The robot's signal lamp must be seen from across the field, but its place is low down on the base pan, behind taller covers. It needs a stand. One is made a year.

- Datum: the pan's top face, on the lamp's axis.
- The covers around it reach 121 mm. The whole lens must show above them.
- The lamp is a 22 mm panel type with a 29 mm bezel. Its lens starts 4 mm above the panel face; its body hangs 42 mm below, with a 29 mm nut, 5 mm thick, on a 15 mm thread.
- A lead leaves the body downward. Fingers must reach the nut.
- The pan is 3 mm thick and has two 4.5 mm holes, 21 mm either side of the axis, for 4.2 x 13 mm tapping screws from below.
- Room on the pan: 64 mm across the line of the holes, 86 mm along it.

A tall, lightly loaded bracket wanted once suits a PETG print. The shape is a bridge: a 36 x 54 mm block, 120 mm high, with a 32 mm wide window right through it. That leaves two legs and a top 4 mm thick. The lens then starts at 124 mm, 3 mm over the covers.

The window lets the 29 mm nut and the lamp's body in, and leaves both sides open for fingers and the lead. The top has a 22.4 mm hole, and its 4 mm leaves enough of the 15 mm thread for the nut.

Each leg is 11 mm thick, so a 3.4 mm screw hole at 21 mm from the axis keeps at least 3.3 mm of wall. The holes are 14 mm deep, and about 10 mm of screw enters them and forms its own thread. Printed with its top on the bed, the part is a plate with two legs rising from it, so it needs no support.

The model, in CadQuery:

```python
"""Lamp stand."""

import cadquery as cq

LAMP_SCREWS = [(0, -21), (0, 21)]
STAND_H = 120

stand = cq.Workplane("XY").rect(36, 54).extrude(STAND_H).edges("|Z").fillet(4)
stand = stand.cut(cq.Workplane("XY").rect(36, 32).extrude(STAND_H - 4))
stand = stand.cut(cq.Workplane("XY").circle(22.4 / 2).extrude(STAND_H))  # 22 mm panel lamp
stand = stand.cut(
    cq.Workplane("XY").pushPoints(LAMP_SCREWS).circle(3.4 / 2).extrude(14)
)  # the screws form their threads

result = stand
```
